An encoder board reads a magnet in the end of a winch shaft, and this piece sets the distance. Take the shaft's axis and the winch's side face as datum.

The 6 mm shaft and its magnet end 2.5 mm outside the face. The board is 23 mm square. On its inner side sits a chip, 4.9 × 6 mm and 1.75 high, that should be 0.5 to 1 mm from the magnet. M2 screws pass board and spacer at (8, 8) and (−8, −8).

The shaft comes through a 13 mm bore in the face. In that bore lies a wave washer, 12.6 mm outside and 10 mm inside, that pushes outward with 15 N and needs a backing. A 5 mm window at (7.5, −7.5) in the face has to be closed. The face is a pad, 23 mm along x and 21.5 mm along y, with the axis in its middle. Room: 26 mm square. Damp; 500 a year.

Three jobs fall to one flat block. Its thickness follows from the gap: shaft end at 2.5 mm, plus 0.75 mm of air, plus the 1.75 mm chip makes 5 mm. Acetal of that thickness can lie against the board without shorting it or disturbing the magnet. Extruded sheet sold as 5 mm is often some tenths thicker, and the air gap has only 0.25 mm to spare, so the sheet is first planed to 5 ± 0.1 mm. The outline is laser-cut from it and the holes are finished in a drill jig.

The bore is 9.6 mm. The chip's diagonal of 7.8 mm and the 6 mm shaft go through it, and it is still smaller than the washer's 10 mm, so the whole washer finds backing.

A 24 mm square with 3 mm corners reaches 2 mm past the window at its nearest edges. The pad ends sooner, so the block bears on only 0.75 mm below the window and 1.5 mm beside it; flat on flat, that still closes it. The M2 screws pass through 2.4 mm holes on the other diagonal, clear of the window.

The part in FreeCAD (millimetres):

```python
"""Encoder spacer. It also shuts the window in the winch's side face, and backs the wave washer in the shaft's bore."""

import FreeCAD as App
import Part
from FreeCAD import Vector

DRUM_X, DRUM_Z = 23, 187
ENCODER_SIZE, ENCODER_PITCH, ENCODER_GAP, SPACER_BORE, SPACER_HOLE = 23, 16, 5, 9.6, 2.4


def encoder_screws():
    half = ENCODER_PITCH / 2
    return [(DRUM_X + half, DRUM_Z + half), (DRUM_X - half, DRUM_Z - half)]


side = ENCODER_SIZE + 1
spacer = Part.makeBox(side, side, ENCODER_GAP, Vector(-side / 2, -side / 2, 0))
corners = [e for e in spacer.Edges if abs(e.CenterOfMass.z - ENCODER_GAP / 2) < 1e-6]
spacer = spacer.makeFillet(3, corners)

holes = [Part.makeCylinder(SPACER_BORE / 2, ENCODER_GAP)]
for x, z in encoder_screws():
    holes.append(Part.makeCylinder(SPACER_HOLE / 2, ENCODER_GAP, Vector(x - DRUM_X, z - DRUM_Z, 0)))

result = spacer.cut(holes)
Part.show(result)
```
